We want a raised winged badge in a contrasting colour on the back of a toy quadcopter's canopy. It must stay on through 2 m falls and fingers picking at it.

The canopy is moulded in ABS and curved both ways, 31 mm radius across and 100 mm along. Measure from its summit, with +y toward the tail. Three 1.6 mm holes go through its 0.95 mm skin, parallel to the vertical, at (0, 5.3) and (±6.8, 12.3).

Room is a lane between raised features. The power button's slot ends at y = -7.55. Winglets stand outside |x| = 5.2 at the front, and their rear edges run from (±5.2, 4.6) to (±11.2, 10.9). Behind, a tail plate starts along lines from (0, 10.5) to (±10.8, 19.1). Keep within 2 mm above the canopy. 200,000 a year.

Print would wear and would not stand proud, so the badge is its own injection moulding, in coloured ABS. It can be glued well to the canopy, which is ABS too.

Its underside follows the canopy's double curve, so the glue film stays thin to the feather tips. The top follows the same curve 1 mm higher, which keeps the wall even and leaves little edge for a fingernail.

Three 1.4 mm pegs in the 1.6 mm holes place it and stop it turning. They are 1.6 mm long, so they pass the skin by about 0.65 mm, and their ends are chamfered to find the holes.

The shape fills the lane: a narrow stem between the winglets, ending 0.35 mm behind the button's slot, and two wings spreading to 23.6 mm. The long feathers end 0.4 to 0.5 mm wide rather than in points, so that the mould can fill them.

The edges and the pegs lean a little over 1°, narrowing away from the underside, because straight ones would drag along the mould. Over the badge's thickness this takes about 0.02 mm off each side. The pegs are 1.4 mm at the underside and 1.35 mm where the chamfer begins.

The model, in CadQuery:

```python
"""Emblem. The canopy's summit, from which the brief measures, lies here at (0, -4.5, 37.6); +y points to the tail and +z up."""

import math
import cadquery as cq

DRAFT = 0.02  # lean of the badge's edges and pegs, a little over 1 degree
RING_H = 7.6
SEAM = 26.2  # with RING_H it sets DECK, a level below the badge from which its leaning edges are drawn
DECK = SEAM + RING_H / 2
BACK_CROWN = (0, -4.5, 37.6, 31, 100)
EMBLEM = [(0, -11.7), (0.55, -11.7), (0.6, -7.9), (0.85, -7.1), (1.1, -2.6), (2.9, 0.2, -0.3), (6.3, 3.2, 0.35), (6, 3.5), (3, 2.2), (5.3, 4.3), (9.9, 7.9, 0.45), (9.3, 8.1),
          (10.5, 9.5), (9.7, 9.6), (10.9, 11.3), (10, 11.2), (11.7, 13.8), (11.4, 14), (3.6, 7), (1.5, 4.5), (0, 3.8, -0.2)]  # the outline at the summit's level, where the two long feathers end 0.4 wide
EMBLEM_T = 1
EMBLEM_PEGS, PEG_D, PEG_L = [(0, 0.8), (6.8, 7.8), (-6.8, 7.8)], 1.4, 1.6


def outline(points, z, rise=0.0):
    """The outline, mirrored about x = 0, as a wire at height z, each edge moved in by its lean over rise."""
    rows = [(*p, 0)[:3] for p in points]
    rows = rows[1:] + [(-a[0], a[1], b[2]) for a, b in zip(rows[-2::-1], rows[::-1])]
    move = rise * DRAFT
    edges = []
    for a, b in zip([rows[-1], *rows], rows):
        start, end, bulge = cq.Vector(a[0], a[1], z), cq.Vector(b[0], b[1], z), b[2]
        run = end - start
        inward, turn = math.atan2(run.x, -run.y), 2 * math.atan(2 * bulge / run.Length)
        first, middle, last = [cq.Vector(math.cos(t), math.sin(t), 0) for t in (inward - turn, inward, inward + turn)]
        edges.append((end, first, last, start + run * 0.5 + middle * (move - bulge) if bulge else None))
    corners = []
    for (corner, _, m, _), (_, n, _, _) in zip(edges, [*edges[1:], edges[0]]):
        cross = m.x * n.y - m.y * n.x
        shift = cq.Vector(n.y - m.y, m.x - n.x, 0) * (1 / cross) if abs(cross) > 1e-6 else m
        corners.append(corner + shift * move)
    return cq.Wire.assembleEdges([
        cq.Edge.makeThreePointArc(a, edge[3], b) if edge[3] is not None else cq.Edge.makeLine(a, b)
        for a, b, edge in zip([corners[-1], *corners], corners, edges)
    ])


def turned(profile):
    """A solid of revolution about z from (radius, height) corners."""
    return cq.Workplane("XZ").polyline(profile).close().revolve(360, (0, 0, 0), (0, 1, 0))


def arc_poles(radius, reach, height):
    """Bezier poles of an arc about (0, height), reaching equally far to both sides of its top; true to within 0.0001."""
    left = []
    for i in range(5):
        terms = [(radius * math.comb(i, k) / math.perm(9, k) * (2 * reach) ** k, k * math.pi / 2 - reach) for k in range(i + 1)]
        left.append((sum(r * math.sin(t) for r, t in terms), height + sum(r * math.cos(t) for r, t in terms)))
    return left + [(-x, y) for x, y in reversed(left)]


def crown(shape, lift=0.0):
    """All that lies under a doubly curved crown, raised by lift."""
    x, y, z, across, along = shape
    half, sweep = 0.85 * min(across, 42), math.asin(min(45 / along, 0.7))
    radius = across + lift
    poles = arc_poles(radius, math.asin(half / radius), along - across)
    return (
        cq.Workplane(cq.Plane((x, y, z - along), (1, 0, 0), (0, -math.cos(sweep), math.sin(sweep))))
        .moveTo(*poles[0])
        .bezier(poles[1:], includeCurrent=True)
        .lineTo(half, along - 25)
        .lineTo(-half, along - 25)
        .close()
        .revolve(2 * math.degrees(sweep), (0, 0, 0), (1, 0, 0))
    )


def back_height(x, y, shape=BACK_CROWN):
    """Height of the canopy's back."""
    _, y0, z, across, along = shape
    return z - along + math.sqrt((along - across + math.sqrt(across ** 2 - x ** 2)) ** 2 - (y - y0) ** 2)


badge = cq.Solid.makeLoft([outline(EMBLEM, z, rise=z - BACK_CROWN[2]) for z in (DECK, DECK + 10)], True)  # narrows upward
emblem = cq.Workplane(obj=badge).intersect(crown(BACK_CROWN, EMBLEM_T)).cut(crown(BACK_CROWN))
for x, y in EMBLEM_PEGS:
    end, tip = back_height(x, y) - PEG_L, PEG_D / 2 - DRAFT * (PEG_L - 0.3)  # narrows downward from PEG_D at the underside
    peg = turned([(0, end), (tip - 0.25, end), (tip, end + 0.3), (PEG_D / 2 + DRAFT * EMBLEM_T / 2, end + PEG_L + EMBLEM_T / 2), (0, end + PEG_L + EMBLEM_T / 2)])
    emblem = emblem.union(peg.translate((x, y, 0)))

result = emblem
```
